Sloping plate that joins a truck's neck to its sensor mast and carries the console. Datum: where the mast's axis meets the plate; distances run along the slope towards the neck. The slope is 18°.
- Mast: upright tube, 90 x 5 mm, welded on top.
- Neck: tube 200 mm wide, welded below, from 96 to 180 mm.
- Console base: lies on top, 5.5 mm holes at 111 and 163, ±80 across; cable opening from 107 to 169, ±40.
- Lower cover: two M4 screws from below at 59, ±66.
- Cables run from the neck up into console and mast.
- Room: the console's outline, from -57 to 225; 140 mm wide at the mast's end, 244 wide from 33 on.
- Load: 300 N down at the mast.
- 150 a year.

The mast overhangs the neck by 96 mm along the slope, or about 90 mm level, so 300 N gives 27 Nm at the neck's edge. A 6 mm plate 208 mm wide sees 27,000 / (208 × 6² / 6) = 22 MPa there. It needs no ribs, which leaves the room below to cables. It is laser-cut from S235, drilled and tapped in a jig, and welded between both tubes.

At the neck it is 4 mm wider than the tube on each side and runs about 5 mm past it, as a land for the weld. Towards the mast it narrows and ends some 3 mm beyond the tube's slanted foot, inside the console.

An opening of 62 x 80 mm over the neck matches the console base's. A 60 mm hole under the mast lets its cables down and leaves the tube's wall fully supported. Four M5 and two M4 threads go through, so no nuts are needed.

CAD program (build123d, mm):

```python
"""Console arm. Welded on the neck.

The top face is z = 0, and x runs down the slope towards the neck. The mast's axis meets that face at x = -83.1, so the brief's distances are x + 83.1.
"""

import math
from build123d import *

Z = Vector(0, 0, 1)
SIDES = (-1, 1)
CONSOLE_AT, CONSOLE_TILT = (109, 0, 1063), 18
ARM_T = 6
RIM_T = 8
POST_X = 30


def cos(degrees):
    return math.cos(math.radians(degrees))


def tan(degrees):
    return math.tan(math.radians(degrees))


def level(z):
    """Sketch plane with x and y."""
    return Plane.XY.offset(z)


def facing(way, points):
    """Places whose z axis points that way: a screw's head looks along it."""
    return [Plane(point, z_dir=way).location for point in points]


def sunk(places, depth):
    return [place * Pos(0, 0, -depth) for place in places]


def mirrored(half):
    """An outline from its half on the positive side of the first axis."""
    return [*half, *((p[0], -p[1], *p[2:]) for p in reversed(half))]


def outline(plane, points):
    """A closed sketch through corners (a, b) or (a, b, radius); a negative third number bevels the corner by that length along each edge."""
    at = [Vector(p[0], p[1]) for p in points]
    turns = []
    for k, point in enumerate(points):
        size = point[2] if len(point) > 2 else 0
        come, go = (at[k] - at[k - 1]).normalized(), (at[(k + 1) % len(at)] - at[k]).normalized()
        back = size * tan(come.get_angle(go) / 2) if size > 0 else -size
        turns.append((at[k] - come * back, at[k] + go * back, come, size))
    with BuildSketch(plane) as sketch:
        with BuildLine():
            for k, (start, stop, come, size) in enumerate(turns):
                if (start - turns[k - 1][1]).length > 1e-6:
                    Line(turns[k - 1][1], start)
                if size > 0:
                    TangentArc(start, stop, tangent=come)
                elif size < 0:
                    Line(start, stop)
        make_face()
    return sketch.sketch


def oblong(plane, a, b, radius=0):
    """A rectangle from a[0] to a[1] and from b[0] to b[1]."""
    return outline(plane, [(a[0], b[0], radius), (a[1], b[0], radius), (a[1], b[1], radius), (a[0], b[1], radius)])


ADD = Mode.ADD
CUT = Mode.SUBTRACT


def disc(d, zs, mode=ADD, at=(0, 0)):
    with Locations((*at, min(zs))):
        Cylinder(d / 2, abs(zs[1] - zs[0]), align=(Align.CENTER, Align.CENTER, Align.MIN), mode=mode)


def drill(places, d, depth, point=False):
    with Locations(*places):
        Cylinder(d / 2, depth, align=(Align.CENTER, Align.CENTER, Align.MAX), mode=CUT)
    if point:
        countersink(sunk(places, depth), d, 118)


def countersink(places, d, angle=90):
    with Locations(*places):
        Cone(0, d / 2, d / 2 / tan(angle / 2), align=(Align.CENTER, Align.CENTER, Align.MAX), mode=CUT)


RIM_SCREWS = facing(Z, [(x, s * 80, RIM_T) for x in (28, 80) for s in SIDES])
CHIN_SCREWS = facing(-Z, [(-24, s * 66, -ARM_T - 6) for s in SIDES])
CONSOLE_WAY = ((24, 86), (-40, 40))
POST_ON_ARM = (POST_X - CONSOLE_AT[0]) / cos(CONSOLE_TILT)

with BuildPart() as arm:
    extrude(outline(level(0), mirrored([(-133, 50, 30), (-40, 104, 40), (102, 104, 10)])), ARM_T, dir=-Z)
    extrude(oblong(level(0), *CONSOLE_WAY, 12), ARM_T, dir=-Z, mode=CUT)
    disc(60, (-ARM_T, 0), CUT, (POST_ON_ARM, 0))
    drill(sunk(RIM_SCREWS, RIM_T), 5, ARM_T)
    drill(sunk(CHIN_SCREWS, 6), 4, ARM_T)

result = arm.part
```
